The plastic skin of a robot's base slides off lengthwise past a laser scanner, so its roof has a long slot. This part closes the piece of slot that would show behind the scanner, and stays on the frame when the skin comes off.

Measured from the machine's centre toward that end, in mm:

- Slot: 77.2 wide, in a roof 4 thick whose underside lies on the frame.
- Scanner: its back is at 372.
- Frame: a flat plate that ends at 350, with M4 threads at 338, 22 to each side.
- A cover stands 0.5 above the roof, with its rounded tip at 365. It hides everything behind the tip, screw heads included.
- That cover's hexagonal standoff, 10 across flats, is centred at 310.
- Splashes; no load.
- One at each end of the machine: 200 a year.

Seen from outside, this is a patch of roof, so it is cut by laser, under fume extraction, from the same 4 mm ABS sheet and lies flush.

It is 76.4 mm wide. That leaves 0.4 mm on each side, and the skin's slot can slide past it. The outer end stops at 371.4, 0.6 short of the scanner. The inner end is at 322: far enough under the cover to hide the edge and reach both threads, and about 6 mm clear of the standoff.

From 322 to 350 it rests on the frame, and the last 21 mm overhang freely, which is enough for a piece without load. Two 4.5 mm holes take the M4 screws, whose heads lie under the cover. The corners have a 1 mm radius.

The part in FreeCAD (millimetres):

```python
"""Roof filler. It closes the roof's slot between a raised cover and its scanner, and stays on the frame"""

import FreeCAD as App
import Part
from FreeCAD import Vector

CLEAR = {2: 2.4, 2.5: 2.9, 3: 3.4, 4: 4.5, 5: 5.5, 6: 6.6, 8: 9, 10: 11, 12: 13.5}
SHELL_Z = 20, 144, 156  # lower edge, start of the chamfer, top
SHELL_WALL = 4
SCANNER_X = 410
SCANNER_W = 76
FILLER_X, FILLER_SCREWS = 322, (338, 22)  # the piece of roof that stays behind a scanner

SCANNER_WAY = SCANNER_W + 1.2

end = SCANNER_X - SCANNER_WAY / 2
width = SCANNER_WAY - 0.8
z = SHELL_Z[2] - SHELL_WALL

plate = Part.makeBox(end - FILLER_X, width, SHELL_WALL, Vector(FILLER_X, -width / 2, z))
corners = [e for e in plate.Edges if e.BoundBox.ZLength > SHELL_WALL / 2]
plate = plate.makeFillet(1, corners)

filler_holes = [
    Part.makeCylinder(CLEAR[4] / 2, SHELL_WALL + 2, Vector(FILLER_SCREWS[0], sy * FILLER_SCREWS[1], z - 1))
    for sy in (1, -1)
]

result = plate.cut(filler_holes)
Part.show(result)
```
